Two upright rails in a robot's hull carry the inner wheel bearings. They are fixed at the floor, and their tops need tying together. Datum: the middle of the hull and the plane of the rails' top seats.

- Seats at ±138 across, each with an M6 thread from above. A seat's face is the top of a 2 mm chain guard, which the bar's screw clamps to the rail.
- When the robot skids round, the wheels push a rail's top sideways with up to 650 N.
- Batteries slide through below. Their highest bolts come to 19 under the seats.
- Free height above the seats: 50, up to the battery leads.
- On one of the bars, two cable bundles of 13 mm cross at ±16. Their clips are held by M5 screws 14.5 farther out.
- The bars come off for work on the drives, with a straight key from above.
- Some damp and chain oil. We need 600 a year.

The bar has to push and pull between the rails and stay above the batteries. A straight length of 25 x 25 x 2 mm square tube lying on the seats does this, and nothing hangs below them. With the screw holes cut there are still over 140 mm² of section, so 650 N gives under 5 MPa of direct stress. The force enters at the lower wall, 12.5 mm below the tube's middle, and the bending brings this to about 13 MPa at the screw holes. Aluminium 6063-T6 yields at some 170 MPa. The tube is chosen for stiffness: a flat strip would bend when the rails lean.

It is sawn to 304 mm, 14 mm past each screw. The screws pass 6.6 mm holes in the lower wall, and their heads go in through 12 mm holes in the upper one. They clamp one wall only, so the tube isn't crushed, and a short screw will do.

Two 7 mm holes at ±30.5 in the top take M5 rivet nuts for the clips. Only one bar needs them, but all are drilled alike, so there is one part to stock.

The model, in CadQuery:

```python
"""Battery bar. Ties the two rails together, clear above the batteries' way.
x runs across the hull, and the origin is the middle of the tube, 12.5 above the seats."""

import cadquery as cq

CLEAR = {3: 3.4, 4: 4.5, 6: 6.6, 8: 9, 10: 11}
RIVET_NUT_HOLE = {5: 7, 6: 9, 8: 11}
HEAD_HOLE = {6: 12, 8: 15}  # lets a screw's head into a tube
TAB_SCREW_Y = 138
TUBE, TUBE_WALL, TUBE_R = 25, 2, 2.5  # all square tube
BAR_L = 304
CLIP_Y = 16
CLIP_REACH = 14.5
BOTH = (-1, 1)


def square_tube(length):
    """A length of the square tube, centred, along x."""
    inside = TUBE - 2 * TUBE_WALL
    bore = cq.Workplane().box(length, inside, inside).edges("|X").fillet(TUBE_R - TUBE_WALL)
    return cq.Workplane().box(length, TUBE, TUBE).edges("|X").fillet(TUBE_R).cut(bore)


bar = (
    square_tube(BAR_L)
    .copyWorkplane(cq.Workplane("XY", origin=(0, 0, TUBE / 2)))
    .pushPoints([(s * TAB_SCREW_Y, 0) for s in BOTH])
    .hole(CLEAR[6])
    .pushPoints([(s * TAB_SCREW_Y, 0) for s in BOTH])
    .hole(HEAD_HOLE[6], TUBE_WALL)
    .pushPoints([(s * (CLIP_Y + CLIP_REACH), 0) for s in BOTH])  # for the cable clips' rivet nuts
    .hole(RIVET_NUT_HOLE[5], TUBE_WALL)
)

result = bar
```
